This pin couples a robot to its cart; a spring lifts it, a solenoid lowers it.

Datum: lower face of the guide sleeve, which stops the pin at the top of its stroke; z up, pin raised.
- Sleeve: 16.2 mm bore, z 0 to 20.5; the housing below it is 22 mm inside.
- Cart socket: 17.2 mm throat, mouth at z 37. Raised, the pin enters by 13 mm; 15 mm lower it must be clear.
- Spring: 13 mm outside, from z −22, 36 mm long when fitted.
- Solenoid plunger: 11 mm, inside the spring, with a 5 mm tang and an eye at z 18 for a 2 × 14 mm cross pin.
- Position magnet: ring 20 × 16 × 2.5 mm, just below the stop.
- Lower stop: rubber ring at z −20.
- Load: 200 N sideways at z 46.
- Mopped floors, no grease; 1,500 a year.

Wet floors and dry sliding call for stainless steel. Type 303 turns well, and being austenitic it hardly disturbs the magnet's field. It is passivated after turning.

The pin is 16 mm across and 55 mm long, from z −5 to 50. A 21 mm collar, 2 mm thick, meets the sleeve, and the magnet sits on the short length below it. The tip has a 1 mm chamfer to find the socket.

From below, a 13.5 mm pocket houses spring and plunger up to z 14, which keeps the unit short. A 7 mm bore above takes the tang with room to swing, so the plunger can't steer the pin.

The pocket leaves a 1.25 mm wall. The sleeve's lower end pushes back with 200 × 25.5/20.5 = 249 N; 14 mm above it, 3,490 Nmm over 198 mm³ gives about 18 MPa. The cross hole is reamed slightly under 2 mm to grip its pin.

CAD program (FreeCAD, mm):

```python
"""Dock pin, raised. Here z counts from the floor under the robot: the brief's datum, the sleeve's lower face, lies at z = 89."""

import FreeCAD as App
import Part
from FreeCAD import Vector

PIN_D = 16
PIN_TOP = 139
PIN_FOOT = 84
PIN_COLLAR_D, PIN_COLLAR_Z, PIN_POCKET_D, PIN_POCKET_Z = 21, (87, 89), 13.5, 103
LINK_Z = 107
LINK_D = 2
LINK_BORE = 7
LINK_BORE_Z = 112


def half_section(points):
    """A section of (radius, z) points, to be revolved about Z."""
    corners = [Vector(r, 0, z) for r, z in points]
    return Part.Face(Part.makePolygon(corners + corners[:1]))


PIN_LOWER = [(PIN_D / 2 - 0.3, PIN_FOOT), (PIN_D / 2, PIN_FOOT + 0.3), (PIN_D / 2, PIN_COLLAR_Z[0]), (PIN_COLLAR_D / 2, PIN_COLLAR_Z[0])]
PIN_UPPER = [(PIN_COLLAR_D / 2, PIN_COLLAR_Z[1]), (PIN_D / 2, PIN_COLLAR_Z[1]), (PIN_D / 2, PIN_TOP - 1), (PIN_D / 2 - 1, PIN_TOP)]
LINK_SEAT = LINK_D - 0.02

p = half_section([*PIN_LOWER, *PIN_UPPER, (0, PIN_TOP), (0, LINK_BORE_Z + 0.3 * LINK_BORE), (LINK_BORE / 2, LINK_BORE_Z), (LINK_BORE / 2, PIN_POCKET_Z),
                  (PIN_POCKET_D / 2, PIN_POCKET_Z), (PIN_POCKET_D / 2, PIN_FOOT)]).revolve(Vector(0, 0, 0), Vector(0, 0, 1), 360)
p = p.cut(Part.makeCylinder(LINK_SEAT / 2, PIN_D + 1, Vector(0, -(PIN_D + 1) / 2, LINK_Z), Vector(0, 1, 0)))

result = p
Part.show(result)
```
